- Air cylinder and guide of a valve drive, 45 mm stroke, at most 80 mm square.
- Datum: housing foot z = 0, on the axis.
- Piston: for a 60 mm bore; underside at z = 59.5 to 104.5. Its 30 mm rod passes down through a 2.5 mm O-ring.
- Rod foot: 39.9 mm bush, reaching z = 52.5 when raised. Its 5 mm pin points to +y, travels from z = 4 to 49 and stops rotation.
- Plates: at z = 0 (53 mm recess, 1.2 deep) and z = 115, joined by 7 mm rods with 7.8 mm foot collars at x, y = ±26.5.
- Switch cover: on y = 32, 45 by 54 mm, M3 screws at x = -12, z = 9 and 45. Wired switches near x = 13.5 reach 8.5 mm inward, their levers 4.4 mm.
- Air: 5 to 7 bar, G 1/8; a stroke within a second. The space below the O-ring must breathe.
- 200 °C bake-out; low cost; 500 a year.

Cost decides the process. Milling a block would cut four rod channels every time, while an extruded 6063 section brings them along. A year needs 500 × 116 mm = 58 m.

- **Section:** 64 mm square with 8 mm corner channels, which also locate the collars. The cylinder's thinnest wall under pressure is 2 mm: 0.7 MPa × 30/2 = 10.5 MPa. Hard anodising resists wear.
- **Floor:** z = 53 to 58.5. Its groove squeezes the O-ring by 12%.
- **Below the floor:** the guide bore is only 40 mm. Walls of 12 mm and more leave room for the air port and for switch bays 5 and 9.5 mm deep.
- **Slot:** 5.1 mm wide, it guides the pin and ends 0.5 mm beyond its travel.
- **Air:** a 1.5 mm throttle rises at 25° from the port through the floor. I estimate 0.7 s a stroke, to be tested. A 2.5 mm side hole vents the guide bore.
- **Ends:** a 52.95 mm spigot centres the foot, and a flared top leads the piston seal in.

The part in build123d (millimetres):

```python
"""Housing. Cylinder above, guide bore below; the floor between them carries the rod seal."""

from math import radians, sin
from build123d import *

FIT = 0.05
CORE = {2: 1.6, 3: 2.5, 4: 3.3, 5: 4.2}
STROKE = 45
HOUSING_W, HOUSING_L, FACE_W, CHANNEL_D, LIP_R = 64, 115, 50.5, 8, 0.7
SPIGOT_D = 53
SPIGOT_H = 1
TIE_AT = 26.5
TIES = [(x, y) for x in (-TIE_AT, TIE_AT) for y in (-TIE_AT, TIE_AT)]
CYLINDER_D, GUIDE_D, GUIDE_TOP, FLOOR, LEAD_IN = 60, 40, 53, 58.5, (0.6, 1.5)
ROD_D = 30
ROD_HOLE = 30.3
ROD_FOOT = 0.5
PISTON_T = 10.5
PISTON_TOP = HOUSING_L - STROKE
PISTON_UNDER = PISTON_TOP - PISTON_T
GROOVE_W = 3.3
GROOVE_H = 2.2
ROD_SEAL_AT = (GUIDE_TOP + FLOOR) / 2
BUSH_H = 7
KEYWAY_W = 5.1
GUIDE_PIN_AT = ROD_FOOT + BUSH_H / 2
KEYWAY_L = GUIDE_PIN_AT + STROKE + 0.5
PORT_D = 9.728
PORT_CORE = 8.8
PORT_TAP = 10.5
PORT_DEPTH = 12
PORT_CONE = 1.6
PORT_Y, PORT_AT, VENT_D, VENT_AT = -15, 52, 2.5, 15
THROTTLE_D, THROTTLE_IN, THROTTLE_RISE = 1.5, 6.5, 25  # drilled aslant through the port's mouth; a stroke takes under 0.7 s
THROTTLE = Pos(HOUSING_W / 2 - THROTTLE_IN, PORT_Y, PORT_AT) * Rot(0, THROTTLE_RISE - 90, 0)
THROTTLE_L = (PISTON_UNDER - PORT_AT) / sin(radians(THROTTLE_RISE))
LID_L = 54
LID_AT = LID_L / 2
BAYS, BAY_L, BAY_R = ((7.5, 27, 5), (13, 16, 9.5)), 53, 3.5  # middle, width and depth, for the levers and for the switches with their cable ties
LID_SCREWS = [(-12, -18), (-12, 18)]
LID_TAP = (3, 7.5, CORE[3], 9.5)  # thread and its depth, drill and its depth
ON = (Align.CENTER, Align.CENTER, Align.MIN)
UNDER = (Align.CENTER, Align.CENTER, Align.MAX)
CUT = Mode.SUBTRACT


def turned(*outline):
    """A solid of revolution about z, from (diameter, height) corners."""
    with BuildPart() as p:
        with BuildSketch(Plane.XZ):
            Polygon(*[(d / 2, z) for d, z in outline], align=None)
        revolve()
    return p.part


def ring(outer, bore, height, z=0):
    return turned((bore, z), (outer, z), (outer, z + height), (bore, z + height))


def tapped(d, depth, core, drilled):
    """Blind threads at the current locations."""
    Cylinder(d / 2, depth, align=UNDER, mode=CUT)
    Cylinder(core / 2, drilled, align=UNDER, mode=CUT)


def housing_outline():
    """The extruded section: a square with a lipped channel for a tie rod at each corner."""
    with BuildSketch() as s:
        Rectangle(HOUSING_W, FACE_W)
        Rectangle(FACE_W, HOUSING_W)
        with Locations(*TIES):
            Circle(CHANNEL_D / 2, mode=CUT)
        fillet([v for v in s.vertices() if abs(min(abs(v.X), abs(v.Y)) - FACE_W / 2) < 0.01], LIP_R)
    return s.sketch


def back_face():
    """The switch cover's side of the housing; its y points down."""
    return Plane((0, HOUSING_W / 2, 0), x_dir=(1, 0, 0), z_dir=(0, 1, 0))


with BuildPart() as p:
    extrude(housing_outline(), HOUSING_L)
    add(turned((0, 0), (GUIDE_D, 0), (GUIDE_D, GUIDE_TOP), (ROD_HOLE, GUIDE_TOP), (ROD_HOLE, FLOOR), (CYLINDER_D, FLOOR),
               (CYLINDER_D, HOUSING_L - LEAD_IN[1]), (CYLINDER_D + 2 * LEAD_IN[0], HOUSING_L), (0, HOUSING_L)), mode=CUT)
    add(ring(SPIGOT_D - FIT, GUIDE_D, -SPIGOT_H))
    add(ring(ROD_D + 2 * GROOVE_H, ROD_D, GROOVE_W, ROD_SEAL_AT - GROOVE_W / 2), mode=CUT)
    with Locations(Plane.YZ.offset(HOUSING_W / 2)):
        with Locations((PORT_Y, PORT_AT)):
            tapped(PORT_D, PORT_TAP, PORT_CORE, PORT_DEPTH)
        with Locations((PORT_Y, PORT_AT, -PORT_DEPTH)):
            Cone(0, PORT_CORE / 2, PORT_CONE, align=UNDER, mode=CUT)
        with Locations((0, VENT_AT)):
            Hole(VENT_D / 2, HOUSING_W / 2)
    with Locations(THROTTLE):
        Cylinder(THROTTLE_D / 2, THROTTLE_L, align=ON, mode=CUT)
    with BuildSketch(back_face()):
        SlotCenterToCenter(2 * KEYWAY_L, KEYWAY_W, rotation=90)
    extrude(amount=-(HOUSING_W - GUIDE_D) / 2 - 1, mode=CUT)
    for x, width, depth in BAYS:
        with BuildSketch(back_face()), Locations((x, 0)):
            RectangleRounded(width, 2 * BAY_L, BAY_R)
        extrude(amount=-depth, mode=CUT)
    with Locations(back_face()), Locations(*[(x, y - LID_AT) for x, y in LID_SCREWS]):
        tapped(*LID_TAP)

result = p.part
```
